This tube carries a robot's wrist, and three nested drive shafts, 65 mm across outside, run through it. Distances are from its rear face.

Rear: the elbow housing has twelve M10 threads on a 228 circle, and a 200 spigot stands 10 proud of it. A bearing carrier 96 across reaches 43 into the tube. Front, at 670: a reducer with a 150 pilot, 8 deep, and twelve M8 threads on a 172 circle, open only toward the tube's side. Its grease must not run back; a 60 x 80 x 8 shaft seal belongs at 620, on the reducer's hollow input, which is 60 across there. The 65 shaft ends short of it, at 605.5, but goes in from the front, through the seal's place. On top, 93 above the axis, a valve box needs four M6 at 120 and 320, 90 apart. On both screw circles the topmost threads stand 15° to either side of the vertical. To set the wrist's zero, a gauge pin needs a reamed hole of 6, 9 deep, at 661 in the front flange's edge, on the right as seen from the rear.

Worst load: 165 kg at 1,540 and the 60 kg wrist at 970, times 2.5 when the drives peak. Each kilogram here also loads elbow and shoulder, which are near their limits. 500 a year.

Weight decides the material: A356 in temper T6 is 2.7 times lighter than iron. At 500 a year a sand pattern with one core is the cheap way to a tapered tube with flanges.

The tube tapers from 172 to 138 outside, with walls of 13 falling to 12, because the bending moment falls toward the wrist. Near the rear it is 3.0 kN m; over a section modulus of 240,000 mm³ that is 12.5 MPa, or 31 at peak. T6 yields at about 165.

The rear flange is bored 200 for the spigot, the front one 150 for the reducer. Both are faced on the back as well, since the screws go in from there, on hardened washers that spare the aluminium.

A wall inside holds the seal. From there to the front the tube stays thick, so that the flange can feed that wall as it freezes. Two M10 ports serve this grease room. Two cross pads carry the box.

The part in build123d (millimetres):

```python
"""Forearm. X runs forward along the tube and Z up; the rear face is at x = 310, and the tube's axis at y = 0, z = 225."""

import math
from collections import namedtuple
from functools import cache
from build123d import *

Holes = namedtuple("Holes", "plane spots z way d depth tap thread sink sink_depth reamed nut slot", defaults=(0, 0, 0, 0, False, 0, 0))  # slot: how much longer it is along X
Seat = namedtuple("Seat", "plane top floor d open lead spigot fit", defaults=(0, 0, 0, False))  # a bore or a faced ring; open: the diameter that is clear already
Rim = namedtuple("Rim", "plane z way d behind span", defaults=(False, (0, 360)))  # a faced flange's outer edge, chamfered; behind: on the side away from the tool
PITCH = {3: 0.5, 4: 0.7, 5: 0.8, 6: 1, 8: 1.25, 10: 1.5, 12: 1.75, 16: 2, 20: 2.5, 24: 3}
TAP_DRILL = {3: 2.5, 4: 3.3, 5: 4.2, 6: 5, 8: 6.8, 10: 8.5, 12: 10.2, 16: 14, 20: 17.5, 24: 21}
CLEARANCE = {3: 3.4, 4: 4.5, 5: 5.5, 6: 6.6, 8: 9, 10: 11, 12: 13.5, 16: 17.5, 20: 22}
HEAD = {3: (5.5, 2.5), 4: (7, 3), 5: (8.5, 4), 6: (10, 5), 8: (13, 6), 10: (16, 8), 12: (18, 10), 16: (24, 14), 20: (30, 17)}  # ISO 4762: head, key
CENTRE = [(0, 0)]


def facing(way, x=0, y=0, z=0):
    normal = [int(way[0] + "1") * (way[1] == letter) for letter in "XYZ"]
    return Plane((x, y, z), (0, 1, 0) if way[1] == "X" else (1, 0, 0), normal)


def polar(radius, angle):
    return radius * math.cos(math.radians(angle)), radius * math.sin(math.radians(angle))


def circle(d, count, first=0):
    return [polar(d / 2, first + 360 * k / count) for k in range(count)]


def grid(xs, ys):
    return [(x, y) for x in xs for y in ys]


def tapped(plane, spots, z, way, m, thread, through=False):
    return Holes(plane, spots, z, way, TAP_DRILL[m], thread + (0 if through else 3 * PITCH[m]), m, thread)


def clear(plane, spots, z, way, m, depth, sunk=0):
    return Holes(plane, spots, z, way, CLEARANCE[m], depth, sink=HEAD[m][0] + (1 if m < 10 else 2) if sunk else 0, sink_depth=sunk)


def reamed(plane, spots, z, way, d, depth):
    return Holes(plane, spots, z, way, d, depth, reamed=True)


def radial(plane, z, angle):
    """A plane on the axis that looks outward at this angle."""
    return Plane(plane.from_local_coords((0, 0, z)), plane.z_dir, plane.from_local_coords(polar(1, angle)) - plane.origin)


def zero_hole(plane, z, angle, radius):
    """With an axis at zero, a gauge's two pins enter such a hole in each of its links."""
    return reamed(radial(plane, z, angle), CENTRE, radius, -1, 6, 9)


J2_X, J2_Z = 312, 670
ARM_L = 1075
FORE_Z = 225
UP, DOWN, LEFT, RIGHT, AHEAD, BACK = (facing(way) for way in ("+Z", "-Z", "+Y", "-Y", "+X", "-X"))
EDGE_BREAK = 1  # on the cut edges of castings and plate that a hand meets
DRAFT, LEAST_DRAFT = 2, 1.2
J4_CASE_SPOTS = circle(172, 12, 15)
ZERO_BOSS_ANGLE, ZERO_BOSS_R = 95, 274
SKIRT_D = 566
J2_AXIS = facing("+Y", x=J2_X, z=J2_Z)
DRUM_D = 432
J3_ON_ARM = facing("+Y", z=ARM_L)
FORE = facing("+X", z=FORE_Z)
FOREARM_SPOTS = circle(228, 12, 15)
FOREARM_X = (310, 980)
FOREARM_OUTSIDE = [(230, 320), (230, 336), (172, 336, 14), (138, 961, 8), (180, 961), (180, 970)]
FOREARM_FLANGES = [(258, 304.5, 339.5), (200, 958, 985)]  # as cast
FOREARM_BACKS = [Seat(FORE, 343, 335, 260, spigot=206), Seat(FORE, 954, 962, 202, spigot=155)]  # under the screws' heads
FOREARM_RIMS = [Rim(FORE, z, way, d, z != face) for (d, *_), face, back, way in zip(FOREARM_FLANGES, FOREARM_X, FOREARM_BACKS, (1, -1)) for z in (face, back.floor)]
FOREARM_INSIDE = [(146, 250), (146, 340), (116, 918, 6), (68, 924), (68, 939), (102, 940, 3), (102, 1040)]
J4_SEAL, J4_SEAL_X = (60, 80, 8), 930
J4_GREASE = [radial(FORE, 948, angle) for angle in (150, 240)]  # inlet and outlet
BOX_Z = (318, 426)
BOX_PAD_X = (430, 630)
FOREARM_SEATS = [Seat(FORE, 304, 310, 270, 130), Seat(FORE, 310, 321, 200, 130, 1, fit=True), Seat(FORE, 985, 980, 220, 100), Seat(FORE, 980, 971, 150, 100, 1, fit=True),
                 Seat(FORE, 940, J4_SEAL_X, J4_SEAL[1], 64, 0.5, fit=True)]
FOREARM_HOLES = [clear(FORE, FOREARM_SPOTS, 310, 1, 10, 30), clear(FORE, J4_CASE_SPOTS, 980, -1, 8, 23),
                 tapped(UP, grid(BOX_PAD_X, (-45, 45)), BOX_Z[0], -1, 6, 14), *(tapped(side, CENTRE, 70, -1, 10, 20, True) for side in J4_GREASE)]
WRIST_FLANGE_D = 184
HEAD_D = 142
DISC_D = 204
BARREL_D = 184
ZERO_HOLES = {
    "Base": [zero_hole(UP, 211, ZERO_BOSS_ANGLE, ZERO_BOSS_R)],
    "Turret": [zero_hole(UP, 300, ZERO_BOSS_ANGLE, SKIRT_D / 2 + 2), zero_hole(J2_AXIS, 90, 22.5, DRUM_D / 2)],
    "Lower arm": [zero_hole(LEFT, 160, 22.5, 203), zero_hole(J3_ON_ARM, 185, 210, 160)],
    "Elbow housing": [zero_hole(LEFT, 120, 210, 160)],
    "Forearm": [zero_hole(FORE, 971, 180, 100)],
    "Wrist body": [zero_hole(AHEAD, -207.5, 180, WRIST_FLANGE_D / 2), zero_hole(LEFT, -25, 306, HEAD_D / 2)],
    "Bending housing": [zero_hole(LEFT, -59, 36, DISC_D / 2), zero_hole(UP, -132, 270, BARREL_D / 2)],
    "Tool flange": [zero_hole(UP, 7.5, 270, 80)],
}


def outline(points, plane=Plane.XY):
    """A polygon; a third number at a corner rounds it."""
    turn = sum(a[0] * b[1] - b[0] * a[1] for a, b in zip(points, [*points[1:], points[0]]))
    with BuildSketch(plane) as sketch:
        Polygon(*[p[:2] for p in (points if turn > 0 else points[::-1])], align=None)
        for x, y, radius in (p for p in points if len(p) > 2):
            fillet(sketch.vertices().sort_by_distance((x, y, 0))[0], radius)
    return sketch.sketch


def oblong(x0, x1, y0, y1, radius):
    return [(x0, y0, radius), (x1, y0, radius), (x1, y1, radius), (x0, y1, radius)]


def spun(profile, plane=Plane.XY):
    """A solid of revolution about the plane's normal, from corners (diameter, z)."""
    with BuildPart() as solid:
        side = Plane(plane.origin, plane.x_dir, -plane.y_dir)
        revolve(outline([(d / 2, *rest) for d, *rest in profile], side), Axis(plane.origin, plane.z_dir))
    return solid.part


def ring(outside, inside, z0, z1, plane=Plane.XY):
    return spun([(inside, z0), (outside, z0), (outside, z1), (inside, z1)], plane)


def prism(points, plane, z0, z1, edge=0, draft=0, both=False):
    """An outline drawn from z0 to z1; edge rounds it at z1, or at both ends."""
    start = plane.offset(z0)
    if z1 < z0:
        start, points = Plane(start.origin, start.x_dir, -start.z_dir), [(x, -y, *r) for x, y, *r in points]
    with BuildPart() as solid:
        extrude(outline(points), abs(z1 - z0), taper=draft)
        if edge:
            ends = solid.faces().sort_by(Axis.Z)
            fillet(ends[-1].edges() + (ends[0].edges() if both else []), edge)
    return start.location * solid.part


def gabled(solid, plane, z0, z1, pull):
    """Cuts it to length along the plane's normal, with ends that lean in from the parting, which passes through the plane's origin."""
    reach = 240
    lean = reach * math.tan(math.radians(LEAST_DRAFT))
    ends = [(0, z0), (reach, z0 + lean), (reach, z1 - lean), (0, z1), (-reach, z1 - lean), (-reach, z0 + lean)]
    return solid & prism(ends, Plane(plane.origin, pull.z_dir, pull.z_dir.cross(plane.z_dir)), -reach, reach)


def cut(*solids):
    if solids:
        add(list(solids), mode=Mode.SUBTRACT)


def long_hole(h):
    with BuildPart() as solid:
        with BuildSketch(Plane.XY.offset(h.z)):
            SlotCenterToCenter(h.slot, h.d)
        extrude(amount=h.way * h.depth)
    return solid.part


def drilled(patterns):
    for h in patterns:
        point = h.d / 2 / math.tan(math.radians(59))
        steps = [(d, depth) for d, depth in ((h.sink, h.sink_depth), (h.tap, h.thread)) if d]
        steps += [(h.d, h.depth)] if h.depth > h.thread else []
        starts = [0, *(depth for _, depth in steps)]
        profile = [(0, 0), *(p for (d, depth), start in zip(steps, starts) for p in ((d, start), (d, depth))), (0, h.depth + point)]
        hole = long_hole(h) if h.slot else spun([(d, h.z + h.way * z) for d, z in profile])
        yield from (h.plane.location * Pos(*spot) * hole for spot in h.spots)


def bored(seats):
    for s in seats:
        lead = math.copysign(s.lead, s.floor - s.top)
        mouth = [(s.d + 2 * s.lead, s.top), (s.d, s.top + lead)] if lead else [(s.d, s.top)]
        yield spun([(s.spigot, s.top), *mouth, (s.d, s.floor), (s.spigot, s.floor)], s.plane)


def broken(rims):
    for r in rims:
        (first, last), into = r.span, EDGE_BREAK * (-r.way if r.behind else r.way)
        corners = [(r.d / 2 + across * EDGE_BREAK, r.z + deep * into) for across, deep in ((-2, -1), (1, -1), (1, 2))]
        with BuildPart() as edge:
            revolve(outline(corners, Plane.XZ), Axis.Z, last - first)
        yield r.plane.location * Rot(0, 0, first) * edge.part


@cache
def forearm_skin():
    with BuildPart() as skin:
        add(spun([(0, FOREARM_OUTSIDE[0][1]), *FOREARM_OUTSIDE, (0, FOREARM_OUTSIDE[-1][1])], FORE))
        add([gabled(ring(d, 0, back - 1, front + 1, FORE), FORE, back, front, UP) for d, back, front in FOREARM_FLANGES])
        for x in BOX_PAD_X:
            add(prism(oblong(x - 20, x + 20, -64, 64, 14), UP, FORE_Z + 20, BOX_Z[0], 3, DRAFT))
    return skin.part


@cache
def forearm_room():
    return spun([(0, FOREARM_INSIDE[0][1] - 3), *FOREARM_INSIDE, (0, FOREARM_INSIDE[-1][1] + 3)], FORE)


skin = forearm_skin()
rooms = [forearm_room()]
flats = []
seats = FOREARM_SEATS + FOREARM_BACKS
holes = FOREARM_HOLES + ZERO_HOLES["Forearm"]
rims = FOREARM_RIMS

with BuildPart() as piece:
    add(skin)
    cut(*rooms)
    for flat in flats:
        cut(prism(oblong(*flat.span, flat.corner), flat.plane, flat.top, flat.floor))
    cut(*bored(seats))
    cut(*broken(rims))
    cut(*drilled(holes))

result = piece.part
```
